Each of two plastic arms carries a pivoting head, kept level by a toothed belt along the arm. The belt cannot stretch, so the head's pivot must shift to let it on and then tension it. This piece sits in the arm's tip and carries the pivot's bush.

- Seat in the arm: 17 mm bore, 6 mm deep from the outer face (z = 0). Beyond it a recess 25 mm across runs on to z 7.5.
- From the normal running position the belt needs 4.5 mm of slack to go on and 1.5 mm of take-up.
- Bush: 10 mm outside, 6 long under a flange 15 mm across and 1 thick, pressed in from z = 0; the flange stays outside.
- The pivot pin's head, 11 mm across and 1.2 thick, must lie flush at z 7.5.
- An M3 set screw at z 3 points at the seat's axis and locks the setting.
- Radial load about 10 N.
- 2,000 a year.

Moving a pivot by 1 mm changes the belt's path by 2, and an eccentric moves it by twice its throw. The belt needs 4.5 + 1.5 = 6 mm in all, so the throw is 6 / 4 = 1.5 mm.

Aluminium 6061-T6 is turned and parted off the bar, then held in a collet for the offset 10 mm bore. The body is 16.95 mm across, so the bore leaves it free to turn. A 24 mm disc, 1.4 thick, stops it at the seat's end and fills the recess to z 7.5.

The bush's flange reaches 1.5 + 7.5 = 9 mm from the seat's axis, 0.5 past the edge of the bore. A body only as long as the seat is deep would leave no end play: in a seat slightly over 6 mm deep, disc and flange would grip the arm between them and the piece would turn stiffly. So the body is 6.1 mm long, which gives 0.1 mm of end play in a 6 mm seat. The extra length comes off the disc's underside, not out past z = 0, so the bush's flange comes no nearer the head and the pin keeps its end play.

Two 2 mm holes at 20 mm pitch in the disc take a pin spanner. The set screw bears in a groove 3 mm wide and 0.3 deep, so the burr it raises cannot jam the piece in its seat. The pin's head sinks into an 11.5 mm counterbore, 1.3 deep. The thinnest wall round the bush, between groove and bore, is 8.175 − 6.5 = 1.7 mm, ample for 10 N.

The model, in CadQuery:

```python
"""Tip eccentric. z = 0 is the arm's outer face, and the head's pivot lies toward +x."""

import cadquery as cq

THROW = 1.5
ARM_THICK = 7.5
BUSH_D = 10
TIP_BOSS_HEIGHT, ECCENTRIC_DISC, ECCENTRIC_D, ECCENTRIC_PLAY, ECCENTRIC_GROOVE = 6, 24, 17, 0.05, (3, 0.3)  # ECCENTRIC_D is the seat's bore; the body is smaller by ECCENTRIC_PLAY
END_PLAY = 0.1  # the body is longer than the seat by this, so that disc and bush flange don't grip the arm
SPANNER_HOLE = 2
SPANNER_PITCH = 20
PIN_RECESS = (11.5, 1.3)

SIDES = (-1, 1)
ECCENTRIC_R = (ECCENTRIC_D - ECCENTRIC_PLAY) / 2
ECCENTRIC_NECK, (NECK_START, NECK_END) = ECCENTRIC_R - ECCENTRIC_GROOVE[1], ((TIP_BOSS_HEIGHT + way * ECCENTRIC_GROOVE[0]) / 2 for way in SIDES)
TIP_ECCENTRIC = [(ECCENTRIC_R - 0.3, 0), (ECCENTRIC_R, 0.3), (ECCENTRIC_R, NECK_START), (ECCENTRIC_NECK, NECK_START), (ECCENTRIC_NECK, NECK_END), (ECCENTRIC_R, NECK_END),
                 (ECCENTRIC_R, TIP_BOSS_HEIGHT + END_PLAY), (ECCENTRIC_DISC / 2, TIP_BOSS_HEIGHT + END_PLAY), (ECCENTRIC_DISC / 2, ARM_THICK - 0.3), (ECCENTRIC_DISC / 2 - 0.3, ARM_THICK)]

eccentric = (
    cq.Workplane("XZ")
    .polyline([(0, 0), *TIP_ECCENTRIC, (0, ARM_THICK)])
    .close()
    .revolve(360, (0, 0, 0), (0, 1, 0))
    .faces(">Z")
    .workplane(origin=(THROW, 0, ARM_THICK))
    .cboreHole(BUSH_D, PIN_RECESS[0], PIN_RECESS[1])
    .faces(">Z")
    .workplane(origin=(0, 0, ARM_THICK))
    .pushPoints([(0, side * SPANNER_PITCH / 2) for side in SIDES])
    .hole(SPANNER_HOLE)
)

result = eccentric
```
